A fixed 25 mm axle passes through the two cheeks of a robot's frame. Each cheek is 3 mm steel and has a welded collar. An M10 bolt in each end of the axle clamps bearings and collars inward with up to 25 kN. With nothing between the collars, that force would draw the cheeks together.

Your part fills the gap. The collars' inner faces are 142 mm apart, equally spaced about the middle plane. Each face is a ring from 26 to 33 mm in diameter, after its chamfers. The part goes in from below, between the cheeks, before the axle is pushed through from the side. Every gram counts, as the robot is built up to its weight limit. One is needed a year.

The job is pure compression, so a plain tube does it: 141.9 mm long, faced square at both ends so that the clamp force doesn't bend the axle.

At the gap's full 142 mm it would have no play to go in, so it is drawn 0.1 mm shorter. Welding can also shift the collars by a few tenths. The tube is therefore cut 2 mm too long, and its second end is faced only when the collars are welded on, to 0.1 mm less than the gap measured between them. The bolts then spring each cheek in by only 0.05 mm before the sleeve takes the force.

Outside it is 32 mm, inside the collars' faces. The bore is 26 mm, which leaves 0.5 mm all round the 25 mm axle, enough for it to find its way through. With 0.5 mm chamfers the end faces bear on a ring from 27 to 31 mm, or 182 mm². At 25 kN that is 137 MPa.

6061-T6 yields at about 275 MPa, so aluminium is strong enough, and the sleeve weighs about 0.1 kg. The same tube in steel would weigh nearly three times as much. It is cut from tube and faced in the lathe; no other surface needs work.

CAD program (CadQuery, mm):

```python
"""Axle sleeve. Between the collars, so that the axle's bolts clamp through solid metal."""

import cadquery as cq

LEAD_IN = 0.5  # chamfer on bores and shaft ends
CHEEK_W = 81  # from the middle plane to a cheek's inner face
COLLAR = (34, 10, 42, 6, 32)  # spigot diameter, its length inside the cheek, collar diameter and height, nose
SPACER_D, SPACER_BORE = 32, 26
SLEEVE_PLAY = 0.1  # between the collars; face the sleeve to the gap measured after welding, less this

SLEEVE_W = CHEEK_W - COLLAR[1] - SLEEVE_PLAY / 2

result = (
    cq.Workplane("XY")
    .workplane(offset=-SLEEVE_W)
    .circle(SPACER_D / 2)
    .circle(SPACER_BORE / 2)
    .extrude(2 * SLEEVE_W)
    # The round edges of both end faces.
    .faces("|Z")
    .edges()
    .chamfer(LEAD_IN)
)
```
